- Traps air at the end of an air cylinder's stroke, and lets air back freely when the piston reverses.
- Datum: a flat seat in the cap, z = 0, with z toward the piston.
- It sits in a groove 36 mm across, from z = 0 to 4.8. Beyond that the opening is 32.6 mm.
- The seat has a 28 mm hole with a 0.3 mm broken edge, leading to the port.
- A plastic boss enters from the piston's side: 24.5 mm at its tip, then 26 growing to 26.6. It may be slightly off centre. Six slots along it, at most 1.5 mm wide and 0.6 mm deep, shrink to a fine vee toward the piston and let the trapped air out slowly.
- Trapped air presses toward the seat; returning air comes from the port.
- Up to 1 m/s, 12 bar supply, -10 to +70 °C, greased.
- 40,000 a year.

One ring can both seal and act as a check valve if it floats. I make it 35.6 mm across, so it centres itself on the boss, and 4.2 mm high, so it can lift 0.6 mm.

Trapped air pushes the flat heel onto the seat. The heel's bore is 27 mm: it clears the boss yet reaches inside the 28 mm hole, so very little of it is unsupported. A lip set 0.5 mm into the boss closes the inside, all but the boss's slots, so the air can leave only through them.

On reversal the ring lifts, and air passes up six flutes in the rim, 7 mm wide and 0.7 deep, then out through notches in the crown. The flutes stop short of the hole's edge, so an unbroken band of heel still seals.

TPU stands the repeated entry of the boss, and the whole shape, flutes included, comes from one mould.

The part in CadQuery (millimetres):

```python
"""Cushion seal. A check valve that floats in its groove: trapped air seats its heel, z = 0, on the cap; incoming air lifts it and passes round it."""

import cadquery as cq

CUSHION_GROOVE_D, CUSHION_GROOVE_W = 36, 4.8
BOSS_D = 26
CUSHION_SEAL_D = CUSHION_GROOVE_D - 0.4  # floats, and centres itself on the boss
CUSHION_SEAL_H = CUSHION_GROOVE_W - 0.6  # the rest is its lift
CUSHION_SEAL_WEB, CROWN_T = 2, 1.5
CUSHION_LIP_SET = 0.5  # by which its lip is drawn into the boss
FLUTES, FLUTE_W, FLUTE_DEPTH, CROWN_NOTCH_DEPTH = 6, 7, 0.7, 1.4
LIP_T, LIP_BEVEL = 0.9, 0.3  # at its tip
CUP_ROOT_W, CUP_ROOT_R = 1.2, 0.3  # between lip and crown
HEEL_GAP = 0.5  # between a seal's heel and the face that runs past it


def half_section(*points, rounded=(), radius=0):
    """A closed outline of (radius, z), to be revolved about Z, with some of its corners rounded."""
    sketch = cq.Sketch().polygon([*points, points[0]])
    for corner in rounded:
        sketch = sketch.reset().vertices(cq.selectors.NearestToPointSelector((*corner, 0))).fillet(radius)
    return sketch.reset()


rim, boss, top = CUSHION_SEAL_D / 2, BOSS_D / 2, CUSHION_SEAL_H
heel, crown = boss + HEEL_GAP, rim - CROWN_T
middle = (heel + rim) / 2
root = [(middle + CUP_ROOT_W / 2, CUSHION_SEAL_WEB), (middle - CUP_ROOT_W / 2, CUSHION_SEAL_WEB)]
section = half_section((heel, 0), (rim, 0), (rim, top), (crown, top), *root,  # heel and crown
                       (boss + LIP_T, top - LIP_BEVEL), (boss, top - LIP_BEVEL), (boss - CUSHION_LIP_SET, top - LIP_T), (heel, CUSHION_SEAL_WEB),  # lip
                       rounded=root, radius=CUP_ROOT_R)
seal = cq.Workplane("XZ").placeSketch(section).revolve(360, (0, 0, 0), (0, 1, 0))

# The way round it: flutes up the rim, and notches through the crown
flutes = (
    cq.Workplane("XY")
    .polarArray(rim, 180 / FLUTES, 360, FLUTES)
    .rect(2 * FLUTE_DEPTH, FLUTE_W)
    .extrude(top)
)
notches = (
    cq.Workplane("XY", origin=(0, 0, top))
    .polarArray(rim, 180 / FLUTES, 360, FLUTES)
    .rect(2 * (rim - middle), FLUTE_W)
    .extrude(-CROWN_NOTCH_DEPTH)
)

result = seal.cut(flutes).cut(notches)
```
